A motor rides up and down on a robot's lift carriage, over a stroke of 60 mm. Its leads cross to the fixed frame in a free span. This part travels with the carriage and holds the moving end of that span, so that the leads never flex at their plugs.

Requirements:
- Mount under the carriage's rim on a machined flat, 42 mm across, in cast aluminium. The rim ends 14 mm outward of the flat's centre.
- Hold a cable clip by one M4 screw, 72 mm outward of that centre. The clip's seat faces up, 49.5 mm below the flat.
- Carry 30 N on the clip without lasting bend.
- 2,000 a year, dry indoor use.

A flat, a drop and a shelf for the clip make a Z, which is two bends in one strip. I use 3 mm DC01, laser-cut, bent at 3 mm radius and zinc plated.

The strip is 28 mm wide, so it fits the 42 mm flat. Two M4 screws, 14 mm apart across the strip, keep it from swivelling when the leads pull sideways. The upright leg runs just outside the carriage's rim, and the shelf reaches 18 mm past the clip's screw.

The clip's M4 thread is cut directly in the sheet; 3 mm gives four turns, enough for a cable clip, and no nut has to be held from below.

The weakest section is across the two mounting holes, where 19 mm of width remain. 30 N at 72 mm is 2.2 N m, or about 76 MPa, well within what mild sheet takes.

The part in FreeCAD (millimetres):

```python
"""Cable boom. It rides on the carriage and clamps the turn motor's leads, so that they don't flex at their plugs.

x runs outward from the carriage's middle axis, and z is the height above the floor with the lift down; the flat's centre is at (178, 0, 192)."""

import FreeCAD as App
import Part
from FreeCAD import Vector

CARRIAGE_R = 192
CARRIAGE_Z = 192
SHEET_T = 3
BEND_R = 3
CLEAR = {3: 3.4, 4: 4.5, 5: 5.5, 6: 6.6, 8: 9}
BOOM_R = 178
BOOM_W = 28
BOOM_CLIP = (250, 0)
BOOM_HOLES = [(BOOM_R, y) for y in (-7, 7)]


def holes(shape, points, d, z0, z1):
    return shape.cut([Part.makeCylinder(d / 2, z1 - z0, Vector(x, y, z0)) for x, y in points])


def shifted(points, inset):
    """An open line, moved to its left."""
    ways = [(Vector(*b) - Vector(*a)).normalize() for a, b in zip(points, points[1:])]
    lefts = [Vector(-w.y, w.x, 0) for w in ways]
    mitres = [lefts[0], *((m + n) * (1 / (1 + m.dot(n))) for m, n in zip(lefts, lefts[1:])), lefts[-1]]
    return [(p[0] + m.x * inset, p[1] + m.y * inset) for p, m in zip(points, mitres)]


BOOM_Z = 141
BOOM_LINE = [(BOOM_R - 10, CARRIAGE_Z - SHEET_T / 2), (CARRIAGE_R + 8, CARRIAGE_Z - SHEET_T / 2), (CARRIAGE_R + 8, BOOM_Z), (BOOM_CLIP[0] + 18, BOOM_Z)]


def bent(line, wide):
    """A strip along the line in xz, with its bend radii."""
    turns = [(Vector(*b) - Vector(*a)).cross(Vector(*c) - Vector(*b)).z for a, b, c in zip(line, line[1:], line[2:])]
    points = []
    bends = []
    for side in (1, -1):
        edge_line = shifted(line, side * SHEET_T / 2)
        points += edge_line[::side]
        bends += [(x, z, BEND_R + SHEET_T * (turn * side < 0)) for (x, z), turn in zip(edge_line[1:-1], turns)]
    profile = Part.makePolygon([Vector(x, -wide / 2, z) for x, z in [*points, points[0]]])
    strip = Part.Face(profile).extrude(Vector(0, wide, 0))
    for x, z, radius in bends:
        corner = [e for e in strip.Edges if e.CenterOfMass.distanceToPoint(Vector(x, 0, z)) < 0.01]
        strip = strip.makeFillet(radius, corner)
    return strip


boom = bent(BOOM_LINE, BOOM_W)
boom = holes(boom, BOOM_HOLES, CLEAR[4], CARRIAGE_Z - SHEET_T, CARRIAGE_Z)
boom = holes(boom, [BOOM_CLIP], 4, BOOM_Z - SHEET_T, BOOM_Z + SHEET_T)

result = boom
Part.show(result)
```
